Two grab shells must open and close together although only one is driven. A link between them passes the motion on, and this part is its body.

- The ball joints at its ends are 1,135 mm apart, centre to centre.
- Each joint is a bought rod end with a male M16 thread. Its stud ends 66 mm from the ball's centre and is threaded over its last 40 mm, the eye has a radius of 21 mm, and a thin nut of 8 mm locks it.
- The distance must be adjustable by a few millimetres when the grab is set up, so that the lips meet.
- Load: 7.3 kN when both shells press alike, and up to 16.5 kN, pull or push, when only the undriven one jams.
- A fixed plate runs 19.5 mm from the link's centre line, and a round post on the plate's upper edge comes within 14.5 mm of that line. The shells have 1 mm of side play either way.
- Silage and damp; 150 a year.

The push decides the diameter, not the pull. Over 1,135 mm a 20 mm bar would buckle at about 12 kN, below the 16.5 kN that a jam can cause. A 25 mm bar holds 28 kN and still passes the fixed plate with 7 mm to spare, but the post with only 2 mm, or 1 mm when the shells' side play is used up. A jam's push makes any bow in the bar 1 / (1 - 16.5 / 28) = 2.4 times as large. A bow of 0.5 mm grows to 1.2 mm at mid-length and to 0.7 mm at the post, which stands about a fifth of the way from one end, so the bar must be straight to within 0.5 mm over its length.

Stainless 304 round bar is sawn to 1,051 mm and tapped M16 at both ends; it needs no coating. That length leaves 42 mm from each ball to the bar's end, enough for the eye and the lock nut with 13 mm to spare.

Each stud then sits 24 mm deep, one and a half times its diameter. The threads are 34 mm deep, which leaves room for another 10 mm, but each rod end can go in only 8 mm further before its lock nut reaches the end of the stud's thread. Around the thread 4.5 mm of wall remains, and the pull there is at most 16,500 / 290 = 57 MPa.

The part in CadQuery (millimetres):

```python
"""Link rod."""

import math
import cadquery as cq

SIDES = (-1, 1)


def sin(angle):
    return math.sin(math.radians(angle))


def cos(angle):
    return math.cos(math.radians(angle))


def turned(point, angle):
    """A point of a plane, turned about its origin."""
    return point[0] * cos(angle) - point[1] * sin(angle), point[0] * sin(angle) + point[1] * cos(angle)


PITCH = {3: 0.5, 4: 0.7, 5: 0.8, 6: 1, 8: 1.25, 10: 1.5, 12: 1.75, 16: 2, 20: 2.5}


def tapped_end(z, way, d, depth, pitch=None):
    """A blind tapped hole in the end of a bar, with the drill's run-on."""
    pitch = pitch or PITCH[d]
    end = cq.Workplane("XY", origin=(0, 0, z))
    thread = end.circle(d / 2).extrude(-way * depth)
    drill = end.circle((d - pitch) / 2).extrude(-way * (depth + 3 * pitch))
    return thread.union(drill)


PIVOT_Y, PIVOT_Z, OPEN = 560, 760, 62
STUD_OPEN = (-80, -167)
NEAR_STUD = turned(STUD_OPEN, OPEN)
ROD_D, ROD_BACK, ROD_TAP = 25, 42, 34
NEAR_PIN = (STUD_OPEN[0] - PIVOT_Y, STUD_OPEN[1] + PIVOT_Z)
FAR_PIN = (PIVOT_Y - NEAR_STUD[0], PIVOT_Z - NEAR_STUD[1])
LINK_SPAN = math.dist(NEAR_PIN, FAR_PIN)
ROD_LONG = round(LINK_SPAN - 2 * ROD_BACK)

bar = cq.Workplane("XY").circle(ROD_D / 2).extrude(ROD_LONG / 2, both=True)
for s in SIDES:
    bar = bar.cut(tapped_end(s * ROD_LONG / 2, s, 16, ROD_TAP))

result = bar
```
